- Joins the square steel pedestal of a robot arm to a concrete floor.
- Datum: pedestal centre, x forward, y left.
- The pedestal's walls are 10 mm thick and 750 mm square outside. They are welded on top.
- Two 90 mm square rails, also welded on, lie at y = ±375 to ±465. They end at x = 465 and run back beyond the plate.
- Cross tubes between the rails cover x = -510 to -420 and 375 to 465. Anchors must stay reachable beside them.
- Worst load: 16.5 kN m of tilt in any direction, in an emergency stop.
- The floor takes M16 anchors, up to 8 kN each.
- Pallets stand from y = ±732 outward.
- Fitters handle the edges. Indoor use; 200 a year.

The plate has to carry tilt out to anchors beyond the rails. I make it 1,180 by 1,220 mm, which ends 122 mm short of the pallets.

Nine 18 mm holes take the M16 anchors: five in a row at x = -590, and pairs at x = -70 and 450, y = ±540. Tilting backward loads the front pair most. With the pull shared by distance from the rear edge, each takes 5.8 kN. The anchor is 75 mm from the rail, so a strip about 145 mm wide bends with 430 N m. At 10 mm thickness that is 178 MPa, under the 235 MPa yield; 8 mm would give 279.

The middle carries nothing, so a 600 mm square opening saves 28 kg and leaves 65 mm inside the walls for welding.

S235 welds readily, and a laser cuts outline and holes in one go. All edges are broken by 0.4 mm for the fitters' hands.

CAD program (build123d, mm):

```python
"""Floor plate."""

import math
from typing import NamedTuple
from build123d import *

BREAK = 0.4  # chamfer on the cut edges that a hand meets
WAYS = {"+X": Vector(1, 0, 0), "-X": Vector(-1, 0, 0), "+Y": Vector(0, 1, 0), "-Y": Vector(0, -1, 0), "+Z": Vector(0, 0, 1), "-Z": Vector(0, 0, -1)}


def point(way, level, u=0, v=0):
    return Vector({"X": (level, u, v), "Y": (u, level, v), "Z": (u, v, level)}[way[1]])


def on(way, level, u=0, v=0, turn=0):
    """A place on a face: z looks that way, and x lies at the angle turn from u toward v."""
    return Plane(point(way, level, u, v), point(way, 0, *polar(1, turn)), WAYS[way]).location


def face_plane(way, level):
    plane = {"X": Plane.YZ, "Y": Plane.XZ, "Z": Plane.XY}[way[1]]
    return Plane(point(way, level), plane.x_dir, plane.z_dir)


def polar(radius, angle, centre=(0, 0)):
    return centre[0] + radius * math.cos(math.radians(angle)), centre[1] + radius * math.sin(math.radians(angle))


def bearing_to(a, b):
    return math.degrees(math.atan2(b[1] - a[1], b[0] - a[0]))


def grid(us, vs):
    return [(u, v) for u in us for v in vs]


def disc(d, centre=(0, 0)):
    return [(*centre, d / 2)]


def oblong(u0, u1, v0, v1, r):
    return [(u0 + r, v0 + r, r), (u1 - r, v0 + r, r), (u1 - r, v1 - r, r), (u0 + r, v1 - r, r)]


def grown(shape, by):
    return [(u, v, r + by) for u, v, r in shape]


def outline(shape):
    """The taut outline round discs (u, v, radius), listed counter-clockwise."""
    with BuildSketch(mode=Mode.PRIVATE) as sketch:
        if len(shape) == 1:
            with Locations(shape[0][:2]):
                Circle(shape[0][2])
        else:
            pairs = list(zip(shape, shape[1:] + shape[:1]))
            normals = [bearing_to(a, b) - math.degrees(math.acos((a[2] - b[2]) / math.dist(a[:2], b[:2]))) for a, b in pairs]
            with BuildLine():
                for (a, b), before, after in zip(pairs, normals[-1:] + normals, normals):
                    CenterArc(a[:2], a[2], before, (after - before) % 360)
                    Line(polar(a[2], after, a), polar(b[2], after, b))
            make_face()
    return sketch.sketch


def pad(way, level, shape, height, taper=0, mode=Mode.ADD):
    """Extrudes the outline from level along way, with draft if taper is given."""
    foot = face_plane(way, level) * outline(shape)
    less = height * math.tan(math.radians(taper))
    if not taper:
        extrude(foot, height, WAYS[way], mode=mode)
    elif len(shape) == 1:
        with Locations(on(way, level, *shape[0][:2])):
            Cone(shape[0][2], shape[0][2] - less, height, align=(Align.CENTER, Align.CENTER, Align.MIN), mode=mode)
    else:
        loft([foot, Pos(WAYS[way] * height) * (face_plane(way, level) * outline(grown(shape, -less)))], ruled=True, mode=mode)


def spun(points):
    """The solid of a profile (radius, z) about z."""
    with BuildPart(mode=Mode.PRIVATE) as part:
        with BuildSketch(Plane.XZ):
            with BuildLine():
                Polyline(*points, close=True)
            make_face()
        revolve(axis=Axis.Z)
    return part.part


def drill(*groups, frames=(Pos(),)):
    for g in groups:
        r = (g.d - g.pitch) / 2 if g.thread else g.d / 2
        thread = [(g.d / 2, -g.thread), (r, -g.thread)] if g.thread else []
        hole = spun([(0, 0), (g.d / 2, 0), *thread, (r, -g.depth), (0, -g.depth - r / math.tan(math.radians(g.tip / 2)))])
        with Locations(*[frame * on(g.way, g.level, *s) for frame in frames for s in g.spots]):
            add(hole, mode=Mode.SUBTRACT)


class Plate(NamedTuple):
    """A laser-cut plate that stands on level along way. lobes: what stands out from its rim."""
    way: str
    level: float
    thick: float
    rim: list
    holes: list = []
    lobes: list = []


def bores(d, spots):
    return [disc(d, s) for s in spots]


def plate(p, *holes, deburred=False):
    with BuildPart() as part:
        for shape in (p.rim, *p.lobes):
            pad(p.way, p.level, shape, p.thick)
        for hole in p.holes:
            pad(p.way, p.level, hole, p.thick, mode=Mode.SUBTRACT)
        if deburred:
            chamfer(part.faces().filter_by(face_plane(p.way, p.level)).edges(), BREAK)
        drill(*holes)
    return part.part


FLOOR_THICK = 10
FLOOR_PLATE = Plate("+Z", 0, FLOOR_THICK, oblong(-660, 520, -610, 610, 30), bores(18, grid([-590], (-540, -270, 0, 270, 540)) + grid((-70, 450), (-540, 540))) + [oblong(-300, 300, -300, 300, 40)])

result = plate(FLOOR_PLATE, deburred=True)
```
